Design the top half of a 50 g toy quadcopter's body. It keeps four motors and the circuit board down and completes two shaft bearings. Datum: z up from the feet, x to the nose.
- Frame rim at z 16: 43 x 26 mm, 32 wide from x 13 forward. Open arms, 4.7 wide, run to motors at (±24.75, ±24.75).
- Motor cans: 7 mm, tops at z 25.1. Propeller hubs turn from z 26.6 up.
- On each pod's outer diagonal, a springy frame clip of inner radius 4.8 has a window from z 18.1 to 19.7.
- Journals: 6.0 mm, along y at z 19, y ±12.2. The frame's half bearings rise to z 19.5.
- A gear of 6.2 radius turns on that axis at y 6.5 to 8.
- Board top at z 12.5; 1.4 mm thread-forming screws come up through it, to z 15.9, at (14, ±6.3) and (-18.2, -0.9).
- The ring motor, which drives the shaft, is 6 mm across and lies along y at x -7.5, z 16.4. Its rear end is at y -10.
- A barometer on the board at (11.3, -2) lies under foam, whose top at z 15.5 is glued to this part.

It must survive 1 m falls. 100,000 a year.

One part has to cover, clamp and locate, so I mould it in ABS with a 1 mm wall, drafted to open straight up and down without slides.

A cap over each motor ends 0.2 mm above the can, so the can can't climb out. Its top at z 26.3 stays 0.3 under the propeller hub, and four slots let heat out. Outside each cap a barb reaches radius 5.2, which puts 0.4 mm behind the frame's clip.

Three posts, 3 mm across, stand on the board at the screw points. The same screws then hold shell and board.

The roof's inner face is at about z 24.7 over the large gear, whose teeth reach 25.2. A rounded hump of 7 mm radius gives them room without raising the whole roof. The bearings are half-round cuts of 6.2 mm, 0.2 over the journals, and the walls clear the frame's half bearings by 0.1, save on the flats beside the journals, where the two halves meet at z 19. Covers over the arms close the lead ways.

The part in CadQuery (millimetres):

```python
"""Upper shell."""

import math
import cadquery as cq

ROTOR_CIRCLE = 70
ROTOR_XY = ROTOR_CIRCLE / 2 * math.cos(math.radians(45))
CORNERS = [(1, -1), (-1, -1), (-1, 1), (1, 1)]  # front right, rear right, rear left, front left
AXIS_Z = 19
WALL, DRAFT, SEAM = 1, 1, 0.1
PILOT_D = 1.1
BOSS_D = 3
PART_Z = 16  # where frame and shell meet
BODY_L = 43
BODY_W = 26
EAR_X, EAR_W, EAR_R = 13, 32, 2
RIB_T = 1.1
ARM_W = 4.7
ARM_ANGLE = 60
ARM_L = 16.5
ARM_TOP_Z = 18.8
TAB = [(7.2, PART_Z), (6.4, 18.3), (5.7, 18.5), (5.3, 19.5), (4.3, 19.5), (4.1, AXIS_Z)]  # half of a bearing tab of the frame: x, z
FLANK = [(PART_Z, BODY_L / 2, BODY_W / 2, 3, 3, 3, 3, 0.55), (19.5, 21.3, 12.8, 8, 6, 13, 9, 0.48),
         (23, 20.8, 12.3, 12.5, 8, 18.5, 10.5, 0.42), (28, 19.6, 11, 14.5, 8.5, 20.5, 9.3, 0.4)]
ROOF = [(-23, 20.9), (-15, 23.7), (-7, 25.2), (0, 26), (7, 25.5), (15, 22.8), (23, 19)]  # x, height of the crown
ROOF_R = 80
SPINE = [(21, -21.5, 2, 28), (26.9, -13.2, -1.4, 9.4)]  # z, from x, to x, width
RAIL_Y, RAIL_W, RAIL_H = 3.9, 1.4, 0.7
SCOOP = [(22, 1, 13.1, 4.6), (27, 5, 12.6, 3.2)]  # z, from x, to x, width
HUMP_X, HUMP_Z, HUMP_R, HUMP_Y, HUMP_W = -0.6, 22.4, 7, 7.5, 5.6
VENTS = [(6.6, 4.2, 4.4, 2), (12.8, 4.2, 1.4, 1.4), (18, 2.4, 3, 1.4), (-18.6, 4, 2.2, 1.4)]  # x, y, length, width
SHELL_SCREWS, POST_CORE = [(14, 6.3), (14, -6.3), (-18.2, -0.9)], 8.7
POD_R = 4.55
POD_TOP_Z = 26.3
BAND_R = 4.75
CAP_SLOT_W = 2
CAP_SLOT_R = 3.3
CAP_SLOT_Z = 22.2
CAP_HOLE_D = 4.4
CAP_PLAY = 0.05
CLIP_R = 4.8
LATCH_Z = (18.1, 19.7)
BARB_W = 1.4
BARB = 0.4
LATCH_PLAY = 0.2
MOTOR_D = 7
JOURNAL_D = 6.2
DETENT_H = 0.4
CASE_Y, CASE_T = 11, 1.2
MODULE = 0.3
MESH_IN = 0.05  # the pins stand this much closer, since the load takes up the play of the bores
MOTOR_TEETH, WHEEL_TEETH, PINION_TEETH, PIN_GEAR_TEETH = 9, 28, 10, 40  # 34.8 to 1
MESH_ANGLES = (176, 197, -15)  # from each axis to the next faster one
FACE, PIN_GEAR_FACE, END_PLAY, SHAFT_FLOAT = 1, 1.5, 0.2, 0.3
PAWL_H, PAWL_T = CASE_T + END_PLAY, 1.3
PIN_GEAR_H = PAWL_H + PAWL_T + SHAFT_FLOAT
SLOW_H = PIN_GEAR_H + PIN_GEAR_FACE + DETENT_H + SHAFT_FLOAT  # underside of the slower compound gear's wheel
FAST_H = SLOW_H + FACE + 2 * END_PLAY
COVER_H, COVER_T = FAST_H + FACE + END_PLAY, 1.2
RING_MOTOR_D = 6
RING_MOTOR_L = 12
BOARD_T = 0.8
BOARD_Z = 11.7
BOARD_TOP = BOARD_Z + BOARD_T
BARO_AT = (11.3, -2)
FOAM = (4.5, 5, 3)


def polar(r, angle, origin=(0, 0)):
    return (origin[0] + r * math.cos(math.radians(angle)), origin[1] + r * math.sin(math.radians(angle)))


def lean(height):
    """What a drafted wall moves over that height."""
    return height * math.tan(math.radians(DRAFT))


def pilot_hole(depth):
    """The cored hole for a screw, from z = 0 upward."""
    return cq.Workplane(obj=cq.Solid.makeCone(PILOT_D / 2 + 0.03, PILOT_D / 2 + 0.03 - 0.6 * lean(depth), depth))


def flared_bar(length, width, height, flare):
    """A bar from z = 0 upward, whose sides move out by the flare."""
    return (
        cq.Workplane()
        .rect(length, width)
        .workplane(offset=height)
        .rect(length + 2 * flare, width + 2 * flare)
        .loft()
    )


def at_each(part, places):
    """Copies of a part at those places."""
    return cq.Workplane().newObject([part.val().moved(place) for place in places])


SLOW_AT = polar(MODULE * (PIN_GEAR_TEETH + PINION_TEETH) / 2 - MESH_IN, MESH_ANGLES[0])
FAST_AT = polar(MODULE * (WHEEL_TEETH + PINION_TEETH) / 2 - MESH_IN, MESH_ANGLES[1], SLOW_AT)
RING_MOTOR_AT = polar(MODULE * (WHEEL_TEETH + MOTOR_TEETH) / 2, MESH_ANGLES[2], FAST_AT)
RING_MOTOR_END = CASE_Y - COVER_H - COVER_T - RING_MOTOR_L
ROTORS = [(a * ROTOR_XY, b * ROTOR_XY) for a, b in CORNERS]
PODS = [cq.Location((x, y, 0)) for x, y in ROTORS]
OUTWARD = [cq.Location((x, y, 0), (0, 0, 1), math.degrees(math.atan2(y, x))) for x, y in ROTORS]  # x points away from the middle
INWARD = [cq.Location((x, y, 0), (0, 0, 1),
                      math.degrees(math.atan2(-b * math.sin(math.radians(ARM_ANGLE)), -a * math.cos(math.radians(ARM_ANGLE)))))
          for (x, y), (a, b) in zip(ROTORS, CORNERS)]  # x points along the arm


def bearing_tab(gap):
    half = [(x + gap * (1 if k < 4 else -1), z + gap * (0 < k < 5)) for k, (x, z) in enumerate(TAB)]
    return cq.Workplane("XZ").polyline(half + [(-x, z) for x, z in reversed(half)]).close()


def flank_outline(z, half_l, half_w, tail_l, tail_w, nose_l, nose_w, full):
    def corner(a, b, along, across):
        return [(a * (half_l - along), b * half_w), (a * (half_l - along * (1 - full)), b * half_w),
                (a * half_l, b * (half_w - across * (1 - full))), (a * half_l, b * (half_w - across))]

    return (
        cq.Workplane("XY", origin=(0, 0, z))
        .bezier(corner(-1, -1, tail_l, tail_w)[::-1])
        .lineTo(half_l - nose_l, -half_w)
        .bezier(corner(1, -1, nose_l, nose_w))
        .lineTo(half_l, half_w - nose_w)
        .bezier(corner(1, 1, nose_l, nose_w)[::-1])
        .lineTo(tail_l - half_l, half_w)
        .bezier(corner(-1, 1, tail_l, tail_w))
        .close()
        .val()
    )


def mound(rows, wall, radius):
    """A raised part of the roof, between two rounded rectangles."""
    slope = (rows[0][3] - rows[1][3]) / 2 / (rows[1][0] - rows[0][0])
    inset = wall * (math.hypot(1, slope) - slope)
    outlines = [
        cq.Sketch()
        .rect(x1 - x0 - 2 * wall, width - 2 * inset)
        .vertices()
        .fillet(radius - wall * 0.7)
        .moved(cq.Location(((x0 + x1) / 2, 0, z - wall)))
        for z, x0, x1, width in rows
    ]
    return cq.Workplane().placeSketch(*outlines).loft()


def shell_form(wall):
    """The upper shell's outer body, or with a wall the room in it."""
    # the corners lean more than the sides, so the room's corners grow above the rim
    flank = cq.Solid.makeLoft(
        [flank_outline(z, half_l - wall, half_w - wall, *[size + wall * grow for size in corners], full)
         for (z, half_l, half_w, *corners, full), grow in zip(FLANK, (-0.6, 0.6, 0.3, 0))])

    near, far, r = HUMP_Y - HUMP_W / 2 + wall, HUMP_Y + HUMP_W / 2 - wall, HUMP_R - wall
    arch = (
        cq.Sketch()
        .polygon([(HUMP_X, near - 0.3), (HUMP_X + r, near + 0.2), (HUMP_X + r, far - 0.4), (HUMP_X, far + 0.1), (HUMP_X, near - 0.3)])
        .vertices(">X")
        .fillet(1.1 - wall)
    )
    hump = (
        cq.Workplane("XY", origin=(0, 0, HUMP_Z))
        .placeSketch(arch)
        .revolve(180, (HUMP_X, 0, 0), (HUMP_X, -1, 0))
    )

    ears = (
        cq.Sketch()
        .rect(BODY_L / 2 - EAR_X - 0.1 - 2 * wall, EAR_W - 2 * wall)
        .vertices()
        .fillet(EAR_R - wall)
    )
    fairing = (
        cq.Workplane("XY", origin=((EAR_X + BODY_L / 2) / 2 - 0.05, 0, PART_Z))
        .placeSketch(ears)
        .extrude(ARM_TOP_Z - PART_Z - wall - 0.2, taper=5 * DRAFT)
    )
    length = ARM_L + 2 - wall
    arm = (
        cq.Workplane("XY", origin=(length / 2, 0, PART_Z))
        .rect(length, ARM_W - 2 * wall)
        .extrude(ARM_TOP_Z - PART_Z - wall, taper=DRAFT)
    )
    if not wall:
        fairing = fairing.faces(">Z").edges().fillet(0.8)
        arm = arm.faces(">Z").edges().fillet(0.6)

    if wall:
        r = MOTOR_D / 2 + CAP_PLAY + WALL - wall
        side = cq.Sketch().polygon(
            [(0, PART_Z), (r + 0.25, PART_Z), (r + 0.08, PART_Z + 0.4), (r - 0.02, POD_TOP_Z - wall), (0, POD_TOP_Z - wall), (0, PART_Z)])
    else:
        side = (
            cq.Sketch()
            .polygon([(0, PART_Z), (BAND_R, PART_Z), (BAND_R - 0.05, ARM_TOP_Z - 0.1), (POD_R + 0.03, ARM_TOP_Z + 0.2),
                      (POD_R - 0.05, POD_TOP_Z), (0, POD_TOP_Z), (0, PART_Z)])
            .vertices(">XY")
            .fillet(0.8)
        )
    cap = cq.Workplane("XZ").placeSketch(side).revolve(360, (0, 0, 0), (0, 1, 0))

    sections = []
    for x, crown in ROOF:
        edge, z = BODY_W / 2 + 2, crown - wall * (1 + abs(x) / 200)
        eave = z - edge ** 2 / (2 * ROOF_R)
        sections.append(
            cq.Workplane("YZ", origin=(x, 0, 0))
            .moveTo(-edge, eave)
            .threePointArc((0, z), (edge, eave))
            .lineTo(edge, PART_Z - 2)
            .lineTo(-edge, PART_Z - 2)
            .close()
            .val()
        )
    return (
        cq.Workplane(obj=cq.Solid.makeLoft(sections))
        .union(mound(SPINE, wall, 2))
        .intersect(cq.Workplane(obj=flank))
        .union(mound(SCOOP, wall, 1.1))
        .union(hump)
        .union(fairing)
        .union(at_each(arm, INWARD))
        .union(at_each(cap, PODS))
    )


def cap_slots():
    height = POD_TOP_Z - CAP_SLOT_Z + 1
    places = [cq.Location((*polar(CAP_SLOT_R + 1, angle, at), CAP_SLOT_Z), (0, 0, 1), angle)
              for at in ROTORS for angle in (0, 90, 180, 270)]
    return at_each(flared_bar(2, CAP_SLOT_W, height, lean(height)), places)


top = LATCH_Z[1] - LATCH_PLAY
barb = (
    cq.Workplane("XZ")
    .polyline([(POD_R - 0.3, LATCH_Z[0] + 0.1), (BAND_R - 0.15, LATCH_Z[0] + 0.1), (CLIP_R + BARB, top - 0.4), (CLIP_R + BARB, top), (POD_R - 0.3, top)])
    .close()
    .extrude(BARB_W / 2, both=True)
)

z, x0, x1, _ = SPINE[1]
rail = (
    cq.Workplane("XZ")
    .moveTo(x1 + 0.2, z - 0.6)
    .lineTo(x0 - 0.5, z - 0.6)
    .lineTo(x0 + 0.7, z + RAIL_H)
    .lineTo(x1 - 3.5, z + RAIL_H)
    .tangentArcPoint((x1 + 0.2, z - 0.6), relative=False)
    .close()
    .extrude(RAIL_W / 2, both=True)
)

post_h = POD_TOP_Z - BOARD_TOP
rib_h = POD_TOP_Z - AXIS_Z + 2
screw_places = [cq.Location((x, y, BOARD_TOP)) for x, y in SHELL_SCREWS]
boss = cq.Workplane(obj=cq.Solid.makeCone(BOSS_D / 2, BOSS_D / 2 + 0.6 * lean(post_h), post_h))
rib = flared_bar(RIB_T, 3, rib_h, 0.6 * lean(rib_h)).translate(
    (RING_MOTOR_AT[0], RING_MOTOR_END - 0.3 - 3 / 2, AXIS_Z + RING_MOTOR_AT[1] + RING_MOTOR_D / 5))
foam_post = (
    flared_bar(FOAM[0] - 0.5, WALL, post_h, 0.6 * lean(post_h))
    .union(flared_bar(WALL, FOAM[0] - 0.5, post_h, 0.6 * lean(post_h)))
    .translate((*BARO_AT, BOARD_TOP + FOAM[2]))
)
room = shell_form(WALL / 2).union(
    cq.Workplane("XY", origin=(0, 0, BOARD_Z)).box(BODY_L, BODY_W, PART_Z - BOARD_Z, centered=(True, True, False)))
posts = (
    rib.union(at_each(boss, screw_places))
    .union(foam_post)
    .intersect(room)
    .cut(at_each(pilot_hole(POST_CORE), screw_places))
)

shell = (
    shell_form(0)
    .cut(shell_form(WALL))
    .union(posts)  # screw bosses that also hold the board down, a rib behind the ring motor, a post for the barometer's foam
    .union(at_each(rail, [cq.Location((0, -RAIL_Y, 0)), cq.Location((0, RAIL_Y, 0))]))
    .union(at_each(barb, OUTWARD))
)
for x, y, length, width in VENTS:
    shell = shell.cut(
        cq.Workplane("XY", origin=(0, 0, ARM_TOP_Z))
        .pushPoints([(x, -y), (x, y)])
        .ellipse(length / 2, width / 2)
        .extrude(10)
    )
shell = shell.cut(cap_slots())
shell = shell.cut(
    cq.Workplane("XY", origin=(0, 0, POD_TOP_Z))
    .pushPoints(ROTORS)
    .circle(CAP_HOLE_D / 2)
    .extrude(1.5 * WALL, both=True)
)
# upper halves of the ring shaft's bearings
shell = shell.cut(bearing_tab(SEAM).extrude(BODY_W, both=True))
shell = shell.cut(
    cq.Workplane("XZ", origin=(0, 0, AXIS_Z))
    .circle(JOURNAL_D / 2)
    .extrude(BODY_W / 2 + 1, both=True)
)

result = shell
```
